Cover the lower left and right sides of a grinder's drive cabinet, 600 pieces a year. Heights are from the floor, sideways sizes from the centre plane.

- The cabinet is 300 mm long, from the hopper's rear wall to a removable back.
- The outside is upright at 235 mm from height 904 down to 615, then slopes out to 316 mm at the base rail.
- The rail's centreline is at 295 mm. Two M6 fixings, 200 mm apart and centred on the cabinet's length, have heads at height 221.5.
- The rear wall has M6 studs at 219 mm: heights 640 and 875 on the right, 660 and 855 on the left. Their nuts are tightened from behind.
- The back is held by M6 screws at 219 mm, heights 700 and 820, and at 284 mm, height 300.
- Inside, a belt runs out to 215.5 mm at height 725. It lies 202 to 252 mm behind the hopper's rear wall.

The cabinet is washed daily. No press tools.

One folded piece of 1.5 mm 304 serves both sides, which halves the variants. Turned end for end, the right panel becomes the left, so its front and rear flanges carry the hole patterns of both sides.

The sheet follows the upright and the slope, then turns in 40 mm at the bottom, where two 7 mm holes take the rail's screws. It clears the belt by 18 mm.

Flanges 34 mm wide stiffen the front and rear edges. They have 9 mm holes, which pass the wall's studs in front and hold M6 rivet nuts for the back panel's screws behind. At 219 mm these holes lie 18 mm from the flange's edge. In the rear flange, 16 mm holes line up with the studs, so a socket reaches the nuts 300 mm away.

The flanges stop short at the knee, so upright and slope fold separately. The panel is laser-cut, folded and passivated.

The part in FreeCAD (millimetres):

```python
"""Side panel."""

import math

import FreeCAD as App
import Part
from FreeCAD import Vector

TUBE = 50
BASE_W, BASE_L = 640, 945
CASTOR_H = 155
PAD_T = 15
DECK = CASTOR_H + PAD_T + TUBE  # top of the base rails
TOP = 615
RAIL_X = (BASE_W - TUBE) / 2
WIDTH = 470
LENGTH = 645
SHEET = 1.5  # covers; their bend radius too
CABINET_L = BASE_L - LENGTH
SEAM = 905
SEAM_GAP = 2
SKIRT_X = 316
RETURN, FIX_X, TOOL_HOLE = 34, 219, 16  # flanges; a socket reaches each stud through the rear one
LEFT_FIX_Z = (660, 855)
RIGHT_FIX_Z = (640, 875)
PANEL_NUT_Z = (700, 820)
LOW_FIX = (284, 300)
PANEL_SCREW_PITCH = 200
RIVET_HOLE, RIVET_HEAD = 9, 1.5  # the covers and the back panel stand on rivet nuts M6, whose necks give the screws a grip of 10
COVER_Z = DECK + RIVET_HEAD
X, Y, Z = Vector(1, 0, 0), Vector(0, 1, 0), Vector(0, 0, 1)


def flange(a, b, out, up, height, t=SHEET, r=SHEET):
    """A square fold on the sheet's edge from a to b."""

    def at(x, y):
        return a + out * x + up * y

    bend = r + t / 2
    diagonal = math.sqrt(0.5)
    outer = Part.Arc(
        at(0, -t / 2),
        at((r + t) * diagonal, bend - (r + t) * diagonal),
        at(r + t, bend),
    ).toShape()
    inner = Part.Arc(
        at(r, bend),
        at(r * diagonal, bend - r * diagonal),
        at(0, t / 2),
    ).toShape()
    profile = Part.Wire([
        Part.makeLine(at(-t, -t / 2), at(0, -t / 2)),
        outer,
        Part.makeLine(at(r + t, bend), at(r + t, height - t / 2)),
        Part.makeLine(at(r + t, height - t / 2), at(r, height - t / 2)),
        Part.makeLine(at(r, height - t / 2), at(r, bend)),
        inner,
        Part.makeLine(at(0, t / 2), at(-t, t / 2)),
        Part.makeLine(at(-t, t / 2), at(-t, -t / 2)),
    ])
    return Part.Face(profile).extrude(b - a)


def mitre(n1, n2):
    """From the middle line's corner to the sheet's, between faces with normals n1 and n2."""
    return (n1 + n2) * (SHEET / 2 / (1 + n1.dot(n2)))


KNEE = Vector(WIDTH / 2 - SHEET / 2, 0, TOP)
HEM = Vector(SKIRT_X - SHEET / 2, 0, COVER_Z + SHEET / 2)
SLOPE = (HEM - KNEE).normalize()
SLOPE_OUT = SLOPE.cross(Y)

top, half = Vector(KNEE.x, 0, SEAM - SEAM_GAP / 2), CABINET_L / 2 - 2 * SHEET
end = HEM - X * 40
knee, hem = mitre(X, SLOPE_OUT), mitre(SLOPE_OUT, Z * -1)
outline = [
    top + X * (SHEET / 2),
    KNEE + knee,
    HEM + hem,
    end - Z * (SHEET / 2),
    end + Z * (SHEET / 2),
    HEM - hem,
    KNEE - knee,
    top - X * (SHEET / 2),
]
profile = Part.makePolygon([p - Y * half for p in outline + outline[:1]])
panel = Part.Face(profile).extrude(Y * (2 * half))
for corner, radius in (
    (KNEE + knee, SHEET),
    (KNEE - knee, 2 * SHEET),
    (HEM - hem, SHEET),
    (HEM + hem, 2 * SHEET),
):
    edge = min(panel.Edges, key=lambda e: e.CenterOfMass.distanceToPoint(corner))
    panel = panel.makeFillet(radius, [edge])

flanges = []
for out in (Y, Y * -1):
    side = out * half
    flanges.append(flange(top + side, KNEE + Z * 3 + side, out, X * -1, RETURN))
    flanges.append(
        flange(KNEE + SLOPE * 3 + side, HEM - SLOPE * 10 + side, out, SLOPE_OUT * -1, RETURN)
    )
panel = panel.multiFuse(flanges).removeSplitter()

holes = []
for way, studs, tools in ((1, RIGHT_FIX_Z, LEFT_FIX_Z), (-1, LEFT_FIX_Z, RIGHT_FIX_Z)):  # turned round, it is the left panel
    for x, z in [LOW_FIX] + [(FIX_X, z) for z in studs + PANEL_NUT_Z]:
        holes.append(Part.makeCylinder(RIVET_HOLE / 2, CABINET_L, Vector(x, 0, z), Y * -way))
    for z in tools:
        holes.append(Part.makeCylinder(TOOL_HOLE / 2, CABINET_L, Vector(FIX_X, 0, z), Y * -way))

for y in (-PANEL_SCREW_PITCH / 2, PANEL_SCREW_PITCH / 2):
    holes.append(Part.makeCylinder(3.5, SHEET, Vector(RAIL_X, y, COVER_Z)))

for hole in holes:
    panel = panel.cut(hole)

result = panel
Part.show(result)
```
